- Returns nine keys of a child's remote and closes a contact on the circuit board under each.
- Datum, mm: x across, y up the remote, z from the board's front face.
- Key centres: (−22.9, 47.5), (−22.9, 35.9), (17.1, 41.7), (28.7, 41.7), (±13.8, 24.1), (±26.1, 24.1), (0, 23.8).
- Each key's plunger, 3.2 across, rests at z 3.4 and travels 0.8; only the pill, on meeting the board, stops it.
- Bought conductive pills, 2.5 x 0.5, must touch the board only when pressed, at about 1.5 N.
- Posts, 4.6 across, pass through to the board at (±7.5, 33); a 3 mm lamp stands at (0, 47.3).
- Board area: x ±34, y 19.5 to 52. The inside of the remote's face is at z 5.95.
- 100,000 yearly; it must last for years of play.

Nine springs and nine contacts in one piece call for silicone, which flexes often without setting. It is pressed and cured over the pills, so they need no separate fixing.

A sheet 0.8 mm thick covers 67.6 x 32.1 mm of the board. Under each key rises a dome, 7.6 mm across at the foot, 4.2 mm at the top and 3.4 mm high, so it just meets the plunger. Its sloping skirt must buckle and spring back, so it is thin: 0.45 mm on a slope 2.26 mm long. Such a strip buckles at a strain of π²/3 x (0.45/2.26)² = 13%, and the key's travel shortens it by 21%. It gives way at about 2.5 N/mm² x 0.13 x 7.9 mm² x 0.58 (the sine of the slope at that point) = 1.5 N. A skirt of 0.74 mm would buckle only at 35%. So it would merely be squashed, at about 2.5 N/mm² x 0.21 x 12.3 mm² x 0.45 (the sine of the pressed slope) = 2.9 N, twice the force wanted. The force of 1.5 N is to be tested on samples; if they are too soft, the mould can be cut deeper to thicken the skirt, and if they are too stiff, a softer silicone can be pressed in the same mould.

Inside, a stem carries the pill 0.8 mm above the board, equal to the key's travel.

Air must leave a pressed dome, so grooves 0.8 mm wide and 0.25 mm deep run under the sheet along each row. Three holes of 4.7 mm pass the two posts and the lamp; the posts also locate the mat.

CAD program (CadQuery, mm):

```python
"""Key mat. Each dome's stem is moulded onto a conductive pill. The board's front face lies at z = 1.45 here."""

import math
import cadquery as cq

LEFT, RIGHT = 1, -1
HANDS = (LEFT, RIGHT)
POST_D = 4.6
BOARD_T = 1.2
DIAL_X = 22.9
DIAL_Y = 41.7
SLIM_KEYS = (-26.1, -13.8, 13.8, 26.1)
SLIM_Y = 24.1
DIAMOND_Y = 22.8
LAMP_Y = 47.3
KEY_TRAVEL = 0.8
DOME_OFF = 5.8
PAD_BOARD, PAD_BOARD_Z, PAD_POST = [(34, 19.5, 2), (34, 52, 4)], 0.25, (7.5, 33)
MAT_T, DOME_D, DOME_TOP_D, DOME_H, MAT_VENT = 0.8, 7.6, 4.4, 3.4, (0.8, 0.25)
PILL_D, PILL_T = 2.5, 0.5


def slope(degrees):
    return math.tan(math.radians(degrees))


def pair(point):
    """A point and its mirror image."""
    return [(hand * point[0], *point[1:]) for hand in HANDS]


def turned(profile):
    """A body of revolution from points (radius, height)."""
    return cq.Workplane("XZ").polyline(profile).close().revolve(360, (0, 0, 0), (0, 1, 0))


def peg(d, length, draft=0.0):
    """A round that starts at its diameter and widens by the draft."""
    return turned([(0, 0), (d / 2, 0), (d / 2 + length * slope(draft), length), (0, length)])


MAT_Z = PAD_BOARD_Z + BOARD_T
PILL_Z = MAT_Z + KEY_TRAVEL
DIRECTION_KEYS = [
    (-DIAL_X, DIAL_Y + DOME_OFF),
    (-DIAL_X, DIAL_Y - DOME_OFF),
    (DIAL_X - DOME_OFF, DIAL_Y),
    (DIAL_X + DOME_OFF, DIAL_Y),
]
DOMES = DIRECTION_KEYS + [(x, SLIM_Y) for x in SLIM_KEYS] + [(0, DIAMOND_Y + 1)]


def dome_profile(inset):
    """A dome's outside (inset 0), or the room under its skirt."""
    foot, top = DOME_D / 2 - inset, DOME_TOP_D / 2 - inset
    return [(0, -inset), (foot, -inset), (foot, MAT_T - inset / 2), (top, DOME_H - 1 - inset / 2)] + ([(top - 0.1, DOME_H), (0, DOME_H)] if not inset else [(0, DOME_H - 1 - inset / 2)])


def at_domes(body, z):
    """A copy of the body at each dome, at height z."""
    return (
        cq.Workplane("XY", origin=(0, 0, z))
        .pushPoints(DOMES)
        .eachpoint(lambda loc: body.val().moved(loc))
    )


(half_width, bottom, bottom_r), (_, top, top_r) = PAD_BOARD

mat = (
    cq.Workplane("XY", origin=(0, (bottom + top) / 2, MAT_Z))
    .rect(2 * (half_width - 0.2), top - bottom - 2 * 0.2)
    .extrude(MAT_T)
    .edges("|Z and <Y")
    .fillet(bottom_r - 0.2)
    .edges("|Z and >Y")
    .fillet(top_r - 0.2)
    .faces(">Z")
    .workplane(origin=(0, 0, 0))
    .pushPoints([*pair(PAD_POST), (0, LAMP_Y)])
    .hole(POST_D + 0.1)
)

mat = mat.union(at_domes(turned(dome_profile(0)), MAT_Z))
mat = mat.cut(at_domes(turned(dome_profile(0.425)), MAT_Z))  # leaves a skirt 0.45 thick, which buckles

# grooves that let the air out of the domes
grooves = (
    cq.Workplane("XY", origin=(0, 0, MAT_Z))
    .pushPoints([(0, y) for y in (SLIM_Y, DIAL_Y - DOME_OFF, DIAL_Y, DIAL_Y + DOME_OFF)])
    .box(2 * half_width, *MAT_VENT, centered=(True, True, False))
)
mat = mat.cut(grooves)

stem = peg(PILL_D + 0.2, DOME_H - KEY_TRAVEL - PILL_T - 0.5, 5)
mat = mat.union(at_domes(stem, PILL_Z + PILL_T))

result = mat
```
